Two of these carry the sprung front bumper of a cleaning robot, 4,000 a year in all, and each guides it, limits its stroke and signals a touch. Measured backward from the bumper's mounting face, through which an M4 screw reaches 7.5 mm into the part, two plastic bushes with slots 8.3 mm high and 12.3 mm wide have their outer faces at 24.5 and 91.5 mm, and the light beam of a sensor crosses at 104 mm. The bumper must stop after 12 mm inward, must not come forward past its rest position, and must break the beam after 3 mm; a spring of 11 mm inside diameter sits between the mounting face and the first bush and pushes with 7 to 19 N.

One turned piece sets all three distances, so they don't depend on assembly. The shank is 8 mm across, to run in the 8.3 mm slots. The tail ends 101 mm behind the mounting face, 3 mm short of the beam.

The head is 10 mm across and 12.5 mm long. It leaves 24.5 − 12.5 = 12 mm to the first bush, where its shoulder stops the stroke, and it fits inside the spring and keeps it centred. A groove for a 6 mm E-clip starts at 91.5 mm, so the clip rests on the rear bush's outer face and holds the bumper against its spring.

The head is drilled 12 mm deep and tapped M4 for 9 mm, enough for the screw's 7.5. Stainless 303 turns well and needs no plating that the bushes could rub off. A chamfer at the tail eases it through both slots.

The model, in FreeCAD:

```python
"""Bumper pin."""

import FreeCAD as App
import Part
from FreeCAD import Vector

UP = Vector(0, 0, 1)
BUMPER_TRAVEL = 12
BUMPER_TRIP = 3
BEAM_Y = 280
BEAM_W = 64
BEAM_REAR_Y, BEAM_FRONT_Y = BEAM_Y - BEAM_W / 2, BEAM_Y + BEAM_W / 2
GUIDE_FLANGE = 1.5
BUMPER_BOSS_Y = 338
BUMPER_PIN_D = 8
BUMPER_SPRING = dict(wire=1, outer=13, active_coils=6, free_length=32, fitted_length=BUMPER_BOSS_Y - BEAM_FRONT_Y - GUIDE_FLANGE)
BUMP_SWITCH_Y = 234


def oblong(u0, u1, v0, v1):
    return [(u0, v0), (u1, v0), (u1, v1), (u0, v1)]


def turned(outline):
    """A ring or rod about z from its outline (radius, z)."""
    points = [Vector(u, 0, v) for u, v in outline]
    face = Part.Face(Part.makePolygon(points + points[:1]))
    return face.revolve(Vector(0, 0, 0), UP, 360)


CLIPS = {8: (16, 1), 6: (12, 0.7)}  # DIN 6799: groove, outside diameter, thickness


def grooves(d, groove, starts):
    """Grooves for E-clips in a rod along z."""
    return [turned(oblong(groove / 2, d, z, z + CLIPS[groove][1] + 0.05)) for z in starts]


BUMPER_PIN_HEAD, BUMPER_PIN_TAP = BUMPER_SPRING["fitted_length"] - BUMPER_TRAVEL, (12, 9)
BUMPER_CLIP_Z = BEAM_REAR_Y - GUIDE_FLANGE - BUMPER_BOSS_Y - CLIPS[6][1]


def make_bumper_pin():
    """Its shoulder stops the bumper going in, and its clip coming out; its tail breaks the switch's beam early in the stroke."""
    r, tail, (drill, thread) = BUMPER_PIN_D / 2, BUMP_SWITCH_Y + BUMPER_TRIP - BUMPER_BOSS_Y, BUMPER_PIN_TAP
    pin = turned([(0, tail), (r - 0.5, tail), (r, tail + 0.5), (r, -BUMPER_PIN_HEAD), (5, -BUMPER_PIN_HEAD), (5, -0.3), (4.7, 0), (0, 0)])
    pin = pin.cut(turned([(0, 0), (2, 0), (2, -thread), (1.65, -thread), (1.65, -drill), (0, -drill - 1)]))
    return pin.cut(grooves(BUMPER_PIN_D, 6, [BUMPER_CLIP_Z - 0.05]))


result = make_bumper_pin()
Part.show(result)
```
